Please design the holder for the bearing that joins a shaker's moving plate to one of its crank pins. The datum is the underside of the plate, z up, on the pin's axis.

The plate is 2.5 mm thick, with a 30 mm bore and three 3.4 mm holes on a 38 mm circle for M3 × 8 screws from above. The bearing is a 608 (8 × 22 × 7 mm), with its top face at z 0. A counterweight turns beneath, its top at z −10.5.

The plate goes round a 10 mm radius without spinning, at up to 200 rpm. The bearing carries up to 90 N sideways, and this load turns round the outer ring. It also takes 60 N down from the plate, and 30 N of lift. The pin must sit within a few hundredths of the bore's centre. Nothing may stand above the plate except screw heads. 9,000 a year.

Centring decides the process. The bearing seat and the spigot that enters the plate are turned in one chucking, so they share an axis. Aluminium 6061 cuts fast and keeps the moving mass down.

The spigot is 29.97 mm across, 0.03 under the bore, and ends flush with the plate. The load turns round the outer ring and would make a loose ring creep, so the seat is 21.99 mm, a light press, with a lead-in at its mouth.

The ring lies between a 2 mm lip below and a standard 22 × 1 circlip above. The circlip passes the plate's weight to the bearing, and the lip takes the lift. The lip's 18 mm opening keeps it off the inner ring.

The flange is 45 mm across and 6 mm thick, which gives the M3 screws 5.5 mm of thread. The cup ends 9 mm below the plate, 1.5 mm above the counterweight.

The part in build123d (millimetres):

```python
"""Upper housing."""

from build123d import *

PLATE_T = 2.5
RACE_D = 22
RACE_W = 7
SEAT_FIT = 0.01
GROOVE_D, GROOVE_W = 23, 1.1  # for circlip DIN 472 22 x 1
CUP_D = 30
CUP_LIP = 2
RELIEF_D = 18
CUP_FLANGE = (45, 6)
CUP_PCD = 38
LEAD_IN = 0.3
SPIGOT_D = CUP_D - 0.03  # centres each housing in a bore of its plate
MOTOR_PCD = 36
UP = (Align.CENTER, Align.CENTER, Align.MIN)
MOTOR_SCREWS, CUP_SCREWS = ([(p.position.X, p.position.Y) for p in PolarLocations(pcd / 2, 3, start)] for pcd, start in ((MOTOR_PCD, 60), (CUP_PCD, 90)))


def seat(d, mouth, floor):
    """A bearing's seat as (radius, z), from its lead-in to its floor."""
    r = (d - SEAT_FIT) / 2
    return [(r + LEAD_IN, mouth), (r, mouth - 2 * LEAD_IN), (r, floor)]


UPPER_BORE = seat(RACE_D, PLATE_T, -RACE_W)
bore = UPPER_BORE

floor, spigot, (flange, thickness) = bore[-1][1], SPIGOT_D / 2, CUP_FLANGE
with BuildPart() as cup:
    with BuildSketch(Plane.XZ):
        Polygon(*bore, (RELIEF_D / 2, floor), (RELIEF_D / 2, floor - CUP_LIP), (CUP_D / 2, floor - CUP_LIP), (CUP_D / 2, -thickness), (flange / 2, -thickness),
                (flange / 2, 0), (spigot, 0), (spigot, PLATE_T - LEAD_IN), (spigot - LEAD_IN, PLATE_T), align=None)
    revolve()
    with Locations((0, 0, floor + RACE_W)):
        Cylinder(GROOVE_D / 2, GROOVE_W, align=UP, mode=Mode.SUBTRACT)
    with Locations(CUP_SCREWS):
        Hole(1.5)

result = cup.part
```
